- Wet or gloved fingers turn this part to open and shut a hose valve. Shutting takes 1.2 N m, with at most 60 N at the fingers.
- Datum: the stem's tip, outwards positive, valve shut.
- Stem: a square, 6.5 mm across at the tip and widening 4° a side for 9 mm, with its corners on an 8.85 mm round. The tip has an M4 tapped hole.
- Fastening supplied: M4 × 10 screw, head 9 mm across, with a 0.5 mm lock washer.
- Packing nut behind: its 13 mm nose ends at −12.8.
- Deck: the stem's axis rises 20° from it, and the tip is 45.2 mm above it. Fingers need 15 mm between wheel and deck.
- Loads: 4 N m twist; 200 N push towards the valve, 24.6 mm off the axis.
- Salt spray, bright finish. 20,000 a year, with almost no lathe time to spare; metal is paid for by weight.

With lathe time short, the wheel should leave its tool finished. Zinc die casting does that at this volume, lobes and socket included, and it takes chrome.

The wheel is 56.8 mm across, so 1.2 N m needs 42 N at the fingers. It clears the deck by 17 mm; at about 62 mm across it would use up the spare room. Sixteen rounded lobes give wet fingers a hold.

A dish behind and eight windows take out metal that carries little. The eight spokes are about 3.8 mm deep at the hub. If three share the 200 N push, each sees about 90 MPa.

The socket follows the stem's taper, and its floor stays 1 mm off the tip, so the screw draws the flats tight and removes play. The hub covers 8.4 mm of the square and ends 4.4 mm clear of the nut. Socket and windows both widen towards the back, so they release along one pull. The front is flat round the screw, where its washer bears.

The part in CadQuery (millimetres):

```python
"""Handwheel. Z points outwards from its flat front, which lies 3 mm outside the stem's tip."""

from math import cos, radians, sin, sqrt, tan
import cadquery as cq

SQUARE = 6.5
SQUARE_TAPER = 4
DOME_R = 125
SPOKES, SPOKE_W, SPOKE_BACK = 8, 4.2, 3.9
LOBES, LOBE_AT, LOBE_R, VALLEY_R = 16, 22.6, 5.8, 3
RIM_INSIDE, RIM_SLOPE, RIM_BACK, RIM_ROUND = 21.2, 2.6, 8.6, 2.4
WINDOW_REACH, WINDOW_MIDDLE, WINDOW_ROUND, WINDOW_BULGE, WINDOW_EDGE = 23.4, 21.4, 1.7, 5, 0.4
HUB_D, HUB_LENGTH, HUB_ROUND, DRAFT = 15, 11.4, 0.8, 2.5
WEB_T, SOCKET_DRAW, SOCKET_ROUND, SCREW_HOLE = 2, 1, 0.4, 4.5  # the socket's floor stays clear of the stem's tip
SQUARE_SLOPE = tan(radians(SQUARE_TAPER))
DOME_CENTRE = -sqrt(DOME_R**2 - (HUB_D / 2) ** 2)


def turned(points):
    """Revolves an outline of (radius, height) points about the Z axis."""
    return cq.Workplane("XZ").polyline(points).close().revolve(360, (0, 0, 0), (0, 1, 0))


def polar(radius, degrees):
    return radius * cos(radians(degrees)), radius * sin(radians(degrees))


def window():
    """The drafted opening between two spokes, about the X axis."""
    half = radians(180 / SPOKES)
    corner_x = WINDOW_REACH * cos(half) + SPOKE_W / 2 * sin(half)
    corner_y = WINDOW_REACH * sin(half) - SPOKE_W / 2 * cos(half)
    tip = SPOKE_W / 2 / sin(half)
    outline = (
        cq.Sketch()
        .polygon([(tip, 0), (corner_x, -corner_y), (WINDOW_MIDDLE, 0), (corner_x, corner_y), (tip, 0)])
        .vertices(">>X[1]")
        .fillet(WINDOW_BULGE)
        .reset()
        .vertices("<X or >X")
        .fillet(WINDOW_ROUND)
        .reset()
    )
    return (
        cq.Workplane("XY", origin=(0, 0, -RIM_BACK))
        .placeSketch(outline)
        .extrude(RIM_BACK + 1, taper=DRAFT)
    )


# Lobed rim with a domed front
pitch = 360 / LOBES
valley = LOBE_AT * cos(radians(pitch / 2)) + sqrt(LOBE_R**2 - (LOBE_AT * sin(radians(pitch / 2))) ** 2)
rim = cq.Workplane("XY").moveTo(valley, 0)
for i in range(LOBES):
    rim = rim.threePointArc(polar(LOBE_AT + LOBE_R, (i + 0.5) * pitch), polar(valley, (i + 1) * pitch))
body = rim.close().extrude(-RIM_BACK).edges("|Z").fillet(VALLEY_R)
body = body.intersect(cq.Workplane("XZ", origin=(0, 0, DOME_CENTRE)).sphere(DOME_R))
body = body.edges("not (|Z or >Z)").fillet(RIM_ROUND)

# Dish behind the spokes, round the hub
hub_root = HUB_D / 2 + (HUB_LENGTH - SPOKE_BACK) * tan(radians(DRAFT))
hub = turned([(0, -HUB_LENGTH), (HUB_D / 2, -HUB_LENGTH), (hub_root, -SPOKE_BACK), (0, -SPOKE_BACK)])
dish = turned([
    (HUB_D / 2, -HUB_LENGTH),
    (hub_root, -SPOKE_BACK),
    (RIM_INSIDE, -SPOKE_BACK),
    (RIM_INSIDE + RIM_SLOPE, -RIM_BACK),
    (RIM_INSIDE + RIM_SLOPE, -HUB_LENGTH),
])
dish = dish.faces(">Z").edges().fillet(HUB_ROUND)
body = body.union(hub).cut(dish)
body = body.edges("<Z").fillet(HUB_ROUND)

opening = window()
for i in range(SPOKES):
    body = body.cut(opening.rotate((0, 0, 0), (0, 0, 1), (i + 0.5) * 360 / SPOKES))
dome = body.faces("%SPHERE").val()
window_edges = [e for wire in dome.innerWires() for e in wire.Edges() if e.Length() < LOBE_AT]
body = body.newObject(window_edges).fillet(WINDOW_EDGE)

# Tapered square socket and screw hole
floor = SQUARE - 2 * SOCKET_DRAW * SQUARE_SLOPE
socket = (
    cq.Workplane("YX", origin=(0, 0, -WEB_T))
    .placeSketch(cq.Sketch().rect(floor, floor).vertices().fillet(SOCKET_ROUND).reset())
    .extrude(HUB_LENGTH, taper=-SQUARE_TAPER)
)
body = body.cut(socket)
result = body.faces(">Z").workplane(origin=(0, 0, 0)).hole(SCREW_HOLE)
```
